A crown gear in a toy gearbox turns a spindle at right angles to its own shaft. Design the pinion on that spindle. Distances along the spindle run from the crown gear's axis.

- The crown gear has 24 teeth, module 0.5, between radii 5.7 and 6.6 mm. Its tooth roots lie 3.0 mm from the spindle's axis, its tooth tips 1.825 mm. The spindle turns three times as fast.
- The crown gear can slide toward the spindle. Your part must stop it before the teeth bottom. Its flat front hub, 4.4 mm across, lies 1.9 mm from the spindle's axis.
- The crown's shaft, 2 mm over corners, crosses at zero.
- The spindle is a round 2 mm steel shaft that must end at 2.4 mm. Its bearing starts at 8.6 mm.
- A gear's flat face passes 3.5 mm from the spindle's axis.
- Torque up to 4 N mm at about 100 rpm, dry.
- Hand assembly. 100,000 a year.

Three to one against 24 teeth means 8 teeth at module 0.5. A profile shift of +0.5 thickens their roots. The tips reach 2.7 mm from the axis, which clears the passing gear by 0.8.

The teeth run from 4.4 to 8.4 mm. They cover the crown's teeth on both sides and leave 0.2 mm to the bearing.

Ahead of them stands a plain round nose, 3.6 mm across and 2.8 long, which ends 0.6 mm short of the crossing shaft. Its side lies 0.1 mm from the crown's hub. If the crown slides in, the hub lands on the nose while the teeth still have about 0.1 mm left.

The bore is blind, with a 0.8 mm floor in the nose, so the shaft bottoms at 2.4 mm and nobody has to judge the depth. Three crush ribs grip its last 2.4 mm with 0.05 mm of interference.

The tooth load is 4 / 2 = 2 N. Injection-moulded acetal carries that and runs dry. The mould parts where the teeth meet the nose.

The part in build123d (millimetres):

```python
"""Large pinion. Its bearing end is z = 0, 8.4 mm from the crown gear's axis; Z points toward that axis."""

import math
from build123d import *

DRAFT = 1
RIB_TIGHT, RELIEF = 0.09, 0.1  # push fits, on the diameter: over the crush ribs, and free between them
RIB_W, SMALL_PEG = 0.3, 3  # a crush rib yields before its boss does; a peg on three of them goes home with 35 N
SHAFT_TIGHT = 0.05
SEAT = 3  # the plain, gripping end of a peg
LEAD_IN = 0.3
SHIFT = 0.5
CROWN_MODULE = 0.5
SPINDLE_TEETH = 8
LARGE_PINION_FACE = 4
PINION_NOSE_D, PINION_NOSE_L, PINION_FLOOR = 3.6, 2.8, 0.8  # the spindle bottoms in it, and it keeps the crown's teeth from bottoming
ROUND_D = 2
SLOPE = math.tan(math.radians(DRAFT))
ORIGIN = (0, 0)


def polar(r, degrees, centre=ORIGIN):
    return centre[0] + r * math.cos(math.radians(degrees)), centre[1] + r * math.sin(math.radians(degrees))


def outline(corners, z=0, inset=0, plane=Plane.XY):
    """A face through corners (x, y, radius), drawn in by inset."""
    points = [Vector(c[0], c[1], z) for c in corners]
    turn = math.copysign(1, sum(a.cross(b).Z for a, b in zip(points, points[1:] + points[:1])))
    ways = [(b - a).normalized() for a, b in zip(points, points[1:] + points[:1])]
    inward = [Vector(-w.Y, w.X) * turn for w in ways]
    points = [p + (inward[k - 1] + inward[k]) * (inset / (1 + inward[k - 1].dot(inward[k]))) for k, p in enumerate(points)]
    sides = [(b - a).length for a, b in zip(points, points[1:] + points[:1])]
    bends = [math.atan2(ways[k - 1].cross(w).Z, ways[k - 1].dot(w)) for k, w in enumerate(ways)]
    backs = [max(c[2] - inset * math.copysign(1, b * turn), 0.2) * math.tan(abs(b) / 2) if len(c) > 2 else 0 for c, b in zip(corners, bends)]
    fits = [min(1, 0.98 * side / (a + b + 1e-9)) for side, a, b in zip(sides, backs, backs[1:] + backs[:1])]
    backs = [back * min(fits[k - 1], fits[k]) for k, back in enumerate(backs)]
    edges = []
    for k, p in enumerate(points):
        if backs[k]:
            edges.append(Edge.make_tangent_arc(p - ways[k - 1] * backs[k], ways[k - 1], p + ways[k] * backs[k]))
        after = (k + 1) % len(points)
        edges.append(Edge.make_line(p + ways[k] * backs[k], points[after] - ways[k] * backs[after]))
    return plane * Face(Wire(edges))


def drafted(corners, z0, z1, inset=0):
    """Two sections of a wall that narrows from z0 to z1."""
    return [outline(corners, z0, inset), outline(corners, z1, inset + abs(z1 - z0) * SLOPE)]


def across(corners, plane, start=-40, end=40, inset=0):
    """Two sections of a profile that runs straight through a piece."""
    return [outline(corners, z, inset, plane) for z in (start, end)]


def oblong(x0, x1, y0, y1, *radius):
    return [(x0, y0, *radius), (x1, y0, *radius), (x1, y1, *radius), (x0, y1, *radius)]


def round_solid(profile):
    corners = [(0, profile[0][1]), *((d / 2, z) for d, z in profile), (0, profile[-1][1])]
    return Solid.revolve(outline(corners, plane=Plane.XZ), 360, Axis.Z)


def turned(profile, mode=Mode.ADD):
    """A round feature through (diameter, z) at each active location."""
    add(round_solid(profile), mode=mode)


def hole_profile(d, mouth, tip, floor, fit):
    """The hole for a peg of d that reaches to tip, cored on to floor."""
    way, stem = math.copysign(1, tip - mouth), abs(tip - mouth) - SEAT
    wide = d + fit + 2 * SLOPE * stem if stem > 0.6 else d + fit
    guide = [(d + fit, tip - way * SEAT)] if stem > 0.6 else []
    behind = [(d + fit, tip + way * 0.3), (d + fit - 2 * SLOPE * abs(floor - tip), floor)] if way * (floor - tip) > 2.6 else [(d + fit, floor)]
    return [(wide + 2 * LEAD_IN * 0.7, mouth), (wide, mouth + way * LEAD_IN), *guide, *behind]


def crush_ribs(rows, count):
    """Narrow ribs round a hole, whose crests follow rows of (diameter, z); they take up the scatter of peg and hole."""
    (d, start), (_, end) = rows[0], rows[-1]
    sides = drafted(oblong(0.2, d / 2, -RIB_W / 2, RIB_W / 2), end, start, -abs(end - start) * SLOPE)
    rib = Solid.make_loft([f.outer_wire() for f in sides], True) - round_solid(rows)
    return [rib.rotate(Axis.Z, 30 + 360 * k / count) for k in range(count)]


def rib_rows(size, mouth, tip, floor, tight):
    """A lead-in, a plain crest for the last of a peg that reaches to tip, and draft from there to the floor."""
    way, crest = math.copysign(1, tip - mouth), size - tight
    start = tip - way * min(SEAT, abs(tip - mouth))
    behind = [(crest, tip + way * 0.2), (crest - 2 * SLOPE * abs(floor - tip), floor + way)] if way * (floor - tip) > 1 else [(crest, floor + way)]
    return [(crest + 1.2, start), (crest, start + way * 0.6), *behind]


def ribbed_socket(d, mouth, tip, floor, tight=RIB_TIGHT, flat=0):
    """A push fit on crush ribs: three for a small peg and six for a large one, of which one may be a flat key."""
    way, rows = math.copysign(1, tip - mouth), rib_rows(d, mouth, tip, floor, tight)
    start = rows[0][1]
    hole = round_solid(hole_profile(d, mouth, tip, floor, RELIEF)) - crush_ribs(rows, 6 if d > SMALL_PEG else 3)
    if flat:
        key = [(-d, start - way * 0.1), (-d / 2, start - way * 0.1), (flat - d / 2, start + way * 0.45), (flat - d / 2, tip),
               (flat - d / 2 + SLOPE * abs(floor + way - tip), floor + way), (-d, floor + way)]
        hole -= Solid.make_loft([f.outer_wire() for f in across(key, Plane.YZ)], True)
    add(hole, mode=Mode.SUBTRACT)


def teeth(module, count, z=0, shift=0, backlash=0, thin=0, depth=1.25, height=0.9):
    """A spur gear's section with 20 degree flanks and a tooth on +X, drawn in by thin."""
    pitch_r, angle = module * count / 2, math.radians(20)
    tip, root = pitch_r + module * (height + shift) - thin, pitch_r - module * (depth - shift) - thin

    def half(r):
        roll = math.acos(min(pitch_r * math.cos(angle) / r, 1))
        thickness = module * (math.pi / 2 + 2 * shift * math.tan(angle)) - backlash
        return math.degrees(thickness / (2 * pitch_r) + math.tan(angle) - angle - math.tan(roll) + roll - 1.1 * thin / r)

    edges, radii = [], (root, (root + tip) / 2, tip)
    for k in range(count):
        rise, fall, following = ([(*polar(r, 360 * n / count + way * half(r)), z) for r in radii] for n, way in ((k, -1), (k, 1), (k + 1, -1)))
        edges += [Edge.make_three_point_arc(*rise), Edge.make_line(rise[2], fall[2]), Edge.make_three_point_arc(*fall[::-1]), Edge.make_line(fall[0], following[0])]
    return Face(Wire(edges))


end = LARGE_PINION_FACE + PINION_NOSE_L
with BuildPart() as pinion:
    extrude(teeth(CROWN_MODULE, SPINDLE_TEETH, shift=SHIFT, height=0.85), LARGE_PINION_FACE, dir=(0, 0, 1))
    turned([(PINION_NOSE_D, LARGE_PINION_FACE), (PINION_NOSE_D, end)])
    ribbed_socket(ROUND_D, 0, end - PINION_FLOOR, end - PINION_FLOOR, SHAFT_TIGHT)

result = pinion.part
```
